- Covers the ratchet brake on the side of a hand chain hoist, and keeps the lever's pivot ring captive.
- Datum: outer face of the side plate, z = 0, on the brake axis; x and y in the plate.
- It seats on the plate, 94 x 122 mm with its corners cut back to 72 mm sides and 30 mm ends and rounded to 16 mm, under four M8 nuts on 12.7 mm spring washers at (±36, ±31).
- Inside turns a ratchet of 32 mm radius. Two pawls with 9 mm hub radius pivot at (-10, 41) and (10, -41); their shafts rise to z = 16.7.
- The lever's ring passes through the top. Its waist is 58 mm in diameter and 2.6 mm long, between the lever plate's shoulder at z = 27.3 and a 62 mm rim below. It turns, and must neither bind nor drop out.
- Rain, dust and knocks on site.
- 20,000 a year, at low cost.

A deep shell with an even wall, at this volume and cost, is a drawn pressing: 2 mm DC01, powder coated.

The plan is a 74 mm circle for the ratchet, crossed by a 52 x 106 mm rounded bulge for the pawls. Inside, the bulge ends at y = 51, 1 mm beyond the pawl hubs. Where circle and bulge meet, I use a 12 mm radius centred almost on the stay bolt. It eases the draw and leaves the washer a flat seat.

The top stands at z = 27, just under the lever plate. Its edge has a 7 mm radius, and the wall meets the flange with 3 mm. The flange follows the plate's outline, so dirt finds no ledge.

The central hole is 58.6 mm: 0.3 mm of play round the ring's waist, while the 62 mm rim still overlaps by at least 1.4 mm all round. The bare 2 mm sheet has 0.6 mm of play along the waist at the hole's edge. But the flat inside ends 30 mm from the axis, and the rim reaches 31 mm, so it lands on the 5 mm inner radius up to 0.17 mm early. A powder coat of 0.08 mm on each face takes another 0.16 mm. That leaves about 0.27 mm along the waist, and 0.22 mm round it, so the ring still turns freely. This hole and the four 8.4 mm bolt holes are pierced after drawing, so that the draw can't distort them.

The bolt holes are 8.4 mm, for about 8.24 mm when coated. At 8.2 mm the same coat would close them to about 8.04 mm, which leaves the four M8 bolts, fixed in the plate, almost nothing for errors of place, and the cover might not go on. At 8.4 mm each bolt has about 0.12 mm all round. The cover can sit that far off the brake axis, and the 0.22 mm round the ring's waist still leaves 0.1 mm on the tight side. Much wider holes would use that up.

CAD program (FreeCAD, mm):

```python
"""Brake cover."""

from math import hypot, sqrt

import FreeCAD as App
import Part
from FreeCAD import Vector

SHEET = 2
FRAME_W, FRAME_H, FRAME_SIDE, FRAME_TOP, FRAME_R = 94, 122, 72, 30, 16
STAY_X = 36
STAY_Y = 31
STAY_HOLE = 8.4  # about 8.24 when powder coated
DIE_R = 3  # between wall and flange
COVER_D, COVER_BUMP, COVER_H, COVER_R = 74, (52, 106, 13), 27, 7
BLEND_R = 12  # between the round and the bump
RING_HOLE = 58.6


def mirrored(points):
    return [*points, *((-x, y) for x, y in reversed(points))]


def frame_blank():
    points = mirrored([(FRAME_TOP / 2, -FRAME_H / 2), (FRAME_W / 2, -FRAME_SIDE / 2), (FRAME_W / 2, FRAME_SIDE / 2), (FRAME_TOP / 2, FRAME_H / 2)])
    corners = [Vector(x, y, -2 * COVER_H) for x, y in points]
    outline = Part.makePolygon(corners + corners[:1])
    blank = Part.Face(outline).extrude(Vector(0, 0, 4 * COVER_H))
    upright = [e for e in blank.Edges if e.BoundBox.ZLength > COVER_H]
    return blank.makeFillet(FRAME_R, upright)


def line(start, end):
    return Part.LineSegment(Vector(*start), Vector(*end)).toShape()


def arc(centre, radius, start, end):
    """The shorter arc about centre from start to end."""
    centre, start, end = Vector(*centre), Vector(*start), Vector(*end)
    middle = centre + (start + end - centre * 2).normalize() * radius
    return Part.Arc(start, middle, end).toShape()


def cover_plan(inset):
    """A round with a long rounded bump across it, blended where they meet."""
    radius = COVER_D / 2 - inset
    x, y = COVER_BUMP[0] / 2 - inset, COVER_BUMP[1] / 2 - inset
    corner = COVER_BUMP[2] - inset
    blend = BLEND_R + inset

    # centre of the blend, and where it touches the round
    bx = x + blend
    by = sqrt((radius + blend) ** 2 - bx**2)
    tx, ty = (c * radius / hypot(bx, by) for c in (bx, by))

    half = [
        arc((0, 0), radius, (tx, -ty), (tx, ty)),
        arc((bx, by), blend, (tx, ty), (x, by)),
        line((x, by), (x, y - corner)),
        arc((x - corner, y - corner), corner, (x, y - corner), (x - corner, y)),
        line((x - corner, y), (corner - x, y)),
        arc((corner - x, y - corner), corner, (corner - x, y), (-x, y - corner)),
        line((-x, y - corner), (-x, by)),
        arc((-bx, by), blend, (-x, by), (-tx, ty)),
    ]
    other_half = [e.rotated(Vector(0, 0, 0), Vector(0, 0, 1), 180) for e in half]
    return Part.Face(Part.Wire(half + other_half))


def cover_dome(inset):
    """The outside (inset 0) or inside (inset SHEET) of a drawn cup, standing on a slab; z = 0 is the face that seats."""
    top = SHEET - inset
    height = COVER_H - inset
    slab = Part.makeBox(2 * FRAME_W, 2 * FRAME_H, 10, Vector(-FRAME_W, -FRAME_H, top - 10))
    foot = App.BoundBox(
        -FRAME_W / 2, -FRAME_H / 2, top - 0.1, FRAME_W / 2, FRAME_H / 2, top + 0.1
    )

    cup = cover_plan(inset).extrude(Vector(0, 0, height))
    rim = [e for e in cup.Edges if e.BoundBox.ZMin > height - 0.1]
    dome = cup.makeFillet(COVER_R - inset, rim).fuse(slab)
    return dome.makeFillet(
        DIE_R + inset, [e for e in dome.Edges if foot.isInside(e.CenterOfMass)]
    )


stay_holes = [
    Part.makeCylinder(STAY_HOLE / 2, 4 * COVER_H, Vector(x, y, -2 * COVER_H))
    for x in (-STAY_X, STAY_X)
    for y in (-STAY_Y, STAY_Y)
]
ring_hole = Part.makeCylinder(RING_HOLE / 2, 4 * COVER_H, Vector(0, 0, -2 * COVER_H))

result = (
    cover_dome(0)
    .cut(cover_dome(SHEET))
    .common(frame_blank())
    .cut(stay_holes)
    .cut(ring_hole)
    .removeSplitter()
)
Part.show(result)
```
